Design the body of a worm-driven rotary stage. Each gimbal has two, so 120 are needed a year. Datum: table axis at the mounting face, z up, in mm.

- Mounting: M6 into threads at (±75, ±75); 6 mm pins at (−75, ±50).
- Crossed roller ring, 135 outside and 12 high, from z = 11. A 162 ring with twelve M4 on a 145 circle clamps its outer race.
- Worm wheel 183.5 across, z = 26 to 34, turning with the table.
- Worm axis at x = 98, z = 30, along y. Its separate carrier, 130 long, must slide along x to set backlash. Two M4 at y = ±42, z = 14 pull it toward the wheel, and two M5 at (98, ±28) lock it from below.
- A plug closes the worm's bearings at the carrier's back end. A pin spanner must reach it through the housing's back, and a key its M3 lock screw from below, at (98, 61.5).
- The motor's bracket bolts to the front, y = −100, with four M6 at x = 42.5 and 57.5, z = 6.5 and 39, and two 4 mm pins at x = 41 and 71, z = 23.
- Home board, 34 × 17 × 1.6, on z = 39 at the front, from y = −97 to −80, with two M2 at (±14, −94.2). A tongue on it, 10 wide at x = 0, runs on to y = −100 with the socket, and the plug goes in from the front.
- The 200 table turns at z = 45.5. Its scale is read against a tick on the housing's back, y = 100, at x = 0.
- A 3 thick cover, 163 across, closes the underside flush. Four M3 on a 153 circle hold it.
- Both the ring and the teeth need grease from outside.
- Peak mesh load: 667 N along the worm, 243 N pushing it away.

Ring seat, wheel room and worm shelf must hold their positions to one another, so they are cut in one block of 6061-T6, 205 × 200 × 45 mm. It is milled, and the bearing seat is finished round.

The seat is 135.04 mm, so the split outer race slides in. It is 11.8 deep for a 12 mm race, so the clamp ring always bears on the race and not on the housing. Above it a 185 mm room clears the wheel by 0.75 mm all round. Opposite the worm 4.5 mm of wall remains.

A shelf at z = 9 opens the side toward the worm. The carrier slides on it, and M4 threads in the wall behind take the screws that pull it against the 243 N. The open shelf also gives access to the coupling.

The mounting screws sit deep in counterbores, on seats at z = 20, outside the wheel room. Two nipple threads in the back lead to the ring and to the teeth. The cover's recess is 3.3 deep, so the cover never stands proud.

The model, in build123d:

```python
"""Stage housing."""

import math
from collections import namedtuple
from build123d import *

Thread = namedtuple("Thread", "d pitch drill clear head counterbore key")
M2 = Thread(2, 0.4, 1.6, 2.4, 3.8, 4.4, 1.5)
M3 = Thread(3, 0.5, 2.5, 3.4, 5.5, 6, 2.5)
M4 = Thread(4, 0.7, 3.3, 4.5, 7, 8, 3)
M5 = Thread(5, 0.8, 4.2, 5.5, 8.5, 9.5, 4)
M6 = Thread(6, 1, 5, 6.6, 10, 11, 5)
TAP_RUNOUT = 2  # pitches of drilled hole under a blind thread
EDGE = 0.5  # chamfer on plates, and lead-in of bores and spigots
PIN_LEAD = 0.3
DOWEL_D, DOWEL_L, DOWEL_IN = 6, 16, 10  # ISO 8734; DOWEL_IN is pressed in
PIN_D = 4
PIN_IN = 6
SLIP, PRESS = 0.02, 0.03  # a pin's loose hole is reamed so much larger, and its tight one so much smaller
PIN_ROOM = 1  # under a pin in a blind hole
PIN_SLOT = 1  # a pin's slot is so much longer toward the other pin or the spigot, so that the pitches needn't agree


def grid(xs, ys):
    return [(x, y) for x in xs for y in ys]


def both(*sizes):
    return [side * size for size in sizes for side in (-1, 1)]


def polar(r, angle):
    return r * math.cos(math.radians(angle)), r * math.sin(math.radians(angle))


def circle_of(count, r, start=0):
    return [polar(r, start + 360 * k / count) for k in range(count)]


WIDTH = 200  # of the housing along y, front to back
BOLT_FAR = 75
CORNER_BOLTS = grid(both(BOLT_FAR), both(BOLT_FAR))
STRIP_TAP = 6.5
HOUSING_H = 45
HOUSING_BACK, HOUSING_FRONT, HOUSING_R = -97, 108, 5  # the ends along x; elsewhere the front is y = -100 and the back y = 100
STAGE_BOLT_SEAT = 20  # floor of the corner counterbores
STAGE_DOWELS = grid([-BOLT_FAR], both(50))
RING_OD = 135
RING_W = 12
RING_SEAT_D = RING_OD + 0.04  # H7, for the split outer ring to slide in
RING_Z = 11
OUTER_NIP = 0.2
OUTER_SHOULDER = 128
CLAMP_TAP = 9.5
OUTER_CLAMP_SCREWS = circle_of(12, 72.5, 15)
REAR_D = 164
REAR_T = 3
REAR_SCREWS = circle_of(4, 76.5)
REAR_RECESS = REAR_T + 0.3  # the cover never stands above the mounting face
GEAR_ROOM_D, GEAR_ROOM_Z = 185, RING_Z + RING_W - OUTER_NIP
MODULE = 1
TEETH = 180
WORM_PITCH_D = 16
WHEEL_R = MODULE * TEETH / 2
WORM_X, WORM_Z = WHEEL_R + WORM_PITCH_D / 2, 30
GREASE_PORTS = [(0, RING_Z + RING_W / 2), (-30, WORM_Z)]  # in the housing's back: to the roller ring's oil groove, and to the wheel's teeth
GREASE_TAP, GREASE_WAY_D, GREASE_WAY_L = 7.5, 4, WIDTH / 2 - RING_OD / 2 + 1
TICK_SHORT = 3.5
TICK_CUTTER, TICK_DEPTH = 1.5, 0.25  # ticks are milled, not laser-marked
INDEX_SPOT = (0, WIDTH / 2 + TICK_CUTTER / 2 - TICK_DEPTH)  # the scale is read against this tick on the housing's back
BOARD_L = 34
BOARD_FRONT = -97
BOARD_BACK = -80
BOARD_R = 3
BOARD_Z = 39
BOARD_PLAY = 0.5
BOARD_SCREWS = grid(both(14), [-94.2])
BOARD_TAP = 5.2
LEAD_NOTCH = 11
SHELF_X, SHELF_Z = 82, 9  # ledge for worm carrier and coupling
CARRIER_L = 130
CARRIER_GAP = 0.5
SHELF_END, SHELF_RELIEF = CARRIER_L / 2 + CARRIER_GAP, 10  # the corner is drilled out for the carrier's edge
PLUG_PORT = 16  # lets the spanner through the housing's back
PLUG_LOCK = (WORM_X, CARRIER_L / 2 - 3.5)
PLUG_KEY_HOLE = 4
ADJUST_Z = 14
PULL_Y = both(42)
LOCK_SCREWS, LOCK_SUNK, LOCK_HOLE = grid([WORM_X], both(28)), 5.2, 6
BRACKET_SCREWS, BRACKET_TAP = grid([42.5, 57.5], [6.5, 39]), 9.5
BRACKET_PINS = grid([71, 41], [23])  # put the motor on the worm's axis; blind in the bracket
BELOW = (Align.CENTER, Align.CENTER, Align.MAX)


def on_face(out, level, spots):
    """Places on the face that looks along out ("+Z", "-Y", ...) at that level; spots give the other two coordinates."""
    k, sign = "XYZ".index(out[1]), 1 if out[0] == "+" else -1
    return [Plane(origin=(*spot[:k], level, *spot[k:]), z_dir=[sign * (i == k) for i in range(3)]).location for spot in spots]


def holes(places, d, depth, lead=0):
    with Locations(*places):
        Cylinder(d / 2, depth, align=BELOW, mode=Mode.SUBTRACT)
        if lead:
            Cone(d / 2, d / 2 + lead, lead, align=BELOW, mode=Mode.SUBTRACT)


def tapped_holes(places, size, depth):
    """Blind threads of that depth."""
    holes(places, size.d, depth)
    holes(places, size.drill, depth + TAP_RUNOUT * size.pitch)


def counterbored_holes(places, size, sunk, depth):
    holes(places, size.clear, depth)
    holes(places, size.counterbore, sunk)


def pressed_pin_holes(places, d=DOWEL_D, depth=DOWEL_IN + PIN_ROOM):
    holes(places, d - PRESS, depth, PIN_LEAD)


def loose_pin_holes(places, d=DOWEL_D, depth=DOWEL_L - DOWEL_IN + PIN_ROOM):
    holes(places, d + SLIP, depth, PIN_LEAD)


def pin_slot(places, d, depth):
    """A slot at the second place that points at the first."""
    hole, slot = (Plane(place) for place in places)
    with BuildSketch(Plane(slot.origin, hole.origin - slot.origin, slot.z_dir)) as way:
        SlotOverall(d + SLIP + PIN_SLOT, d + SLIP)
    extrude(way.sketch, amount=-depth, mode=Mode.SUBTRACT)
    with BuildSketch(Plane(slot.origin, hole.origin - slot.origin, slot.z_dir)) as mouth:
        SlotOverall(d + SLIP + PIN_SLOT + 2 * PIN_LEAD, d + SLIP + 2 * PIN_LEAD)
    extrude(mouth.sketch, amount=-PIN_LEAD, taper=45, mode=Mode.SUBTRACT)


def loose_pin_pair(places, d=DOWEL_D, depth=DOWEL_L - DOWEL_IN + PIN_ROOM):
    """A round hole, and a slot that points at it."""
    loose_pin_holes(places[:1], d, depth)
    pin_slot(places, d, depth)


def rounded_box(x0, x1, y0, y1, r=0):
    """Corners (x, y, radius), anticlockwise."""
    return [(x0, y0, r), (x1, y0, r), (x1, y1, r), (x0, y1, r)]


def outline(corners, plane=Plane.XY):
    """A sketch through corners (x, y, radius)."""
    with BuildSketch() as flat:
        Polygon(*[corner[:2] for corner in corners], align=None)
        for x, y, r in corners:
            if r:
                fillet(flat.vertices().sort_by_distance((x, y, 0))[0], r)
    return plane * flat.sketch


def plate(corners, z0, z1):
    """A plate with both its rims chamfered."""
    with BuildPart() as blank:
        extrude(outline(corners, Plane.XY.offset(z0)), amount=z1 - z0, dir=(0, 0, 1))
        rims = blank.edges().group_by(Axis.Z)
        chamfer(rims[0] + rims[-1], EDGE)
    add(blank.part)


def pocket(corners, z0, z1):
    extrude(outline(corners, Plane.XY.offset(z0)), amount=z1 - z0, dir=(0, 0, 1), mode=Mode.SUBTRACT)


HOUSING_OUTLINE = rounded_box(HOUSING_BACK, HOUSING_FRONT, *both(WIDTH / 2), HOUSING_R)
SHELF_CORNER = (SHELF_X + SHELF_RELIEF / 2 - 2, SHELF_END - SHELF_RELIEF / 2 + 2)
BOARD_RECESS = rounded_box(*both(BOARD_L / 2 + BOARD_PLAY), BOARD_FRONT - BOARD_PLAY, BOARD_BACK, BOARD_R + BOARD_PLAY)
PULL_SCREWS = grid(PULL_Y, [ADJUST_Z])
PULL_TAP = 9

axis = [(0, 0)]
with BuildPart() as housing:
    plate(HOUSING_OUTLINE, 0, HOUSING_H)
    holes(on_face("+Z", HOUSING_H, axis), GEAR_ROOM_D, HOUSING_H - GEAR_ROOM_Z, EDGE)
    holes(on_face("+Z", GEAR_ROOM_Z, axis), RING_SEAT_D, GEAR_ROOM_Z - RING_Z, EDGE)
    holes(on_face("+Z", RING_Z, axis), OUTER_SHOULDER, RING_Z)
    holes(on_face("-Z", 0, axis), REAR_D, REAR_RECESS)
    pocket(rounded_box(SHELF_X, HOUSING_FRONT, -WIDTH / 2, SHELF_END), SHELF_Z, HOUSING_H)
    holes(on_face("+Z", HOUSING_H, [SHELF_CORNER]), SHELF_RELIEF, HOUSING_H - SHELF_Z)
    holes(on_face("+Z", HOUSING_H, [INDEX_SPOT]), TICK_CUTTER, TICK_SHORT)
    pocket(BOARD_RECESS, BOARD_Z, HOUSING_H)
    pocket(rounded_box(*both(LEAD_NOTCH / 2), -WIDTH / 2, BOARD_BACK), BOARD_Z, HOUSING_H)
    tapped_holes(on_face("+Z", BOARD_Z, BOARD_SCREWS), M2, BOARD_TAP)
    tapped_holes(on_face("+Z", GEAR_ROOM_Z, OUTER_CLAMP_SCREWS), M4, CLAMP_TAP)
    counterbored_holes(on_face("+Z", HOUSING_H, CORNER_BOLTS), M6, HOUSING_H - STAGE_BOLT_SEAT, HOUSING_H)
    tapped_holes(on_face("-Z", REAR_RECESS, REAR_SCREWS), M3, STRIP_TAP)
    loose_pin_pair(on_face("-Z", 0, STAGE_DOWELS))
    holes(on_face("-Z", 0, LOCK_SCREWS), LOCK_HOLE, SHELF_Z)
    holes(on_face("-Z", 0, LOCK_SCREWS), M5.counterbore, LOCK_SUNK)
    tapped_holes(on_face("+X", SHELF_X, PULL_SCREWS), M4, PULL_TAP)
    tapped_holes(on_face("-Y", -WIDTH / 2, BRACKET_SCREWS), M6, BRACKET_TAP)
    pressed_pin_holes(on_face("-Y", -WIDTH / 2, BRACKET_PINS), PIN_D, PIN_IN + PIN_ROOM)
    holes(on_face("-Z", 0, [PLUG_LOCK]), PLUG_KEY_HOLE, SHELF_Z)
    holes(on_face("+Y", WIDTH / 2, [(WORM_X, WORM_Z)]), PLUG_PORT, WIDTH / 2 - SHELF_END)
    tapped_holes(on_face("+Y", WIDTH / 2, GREASE_PORTS), M6, GREASE_TAP)
    holes(on_face("+Y", WIDTH / 2, GREASE_PORTS), GREASE_WAY_D, GREASE_WAY_L)

result = housing.part
```
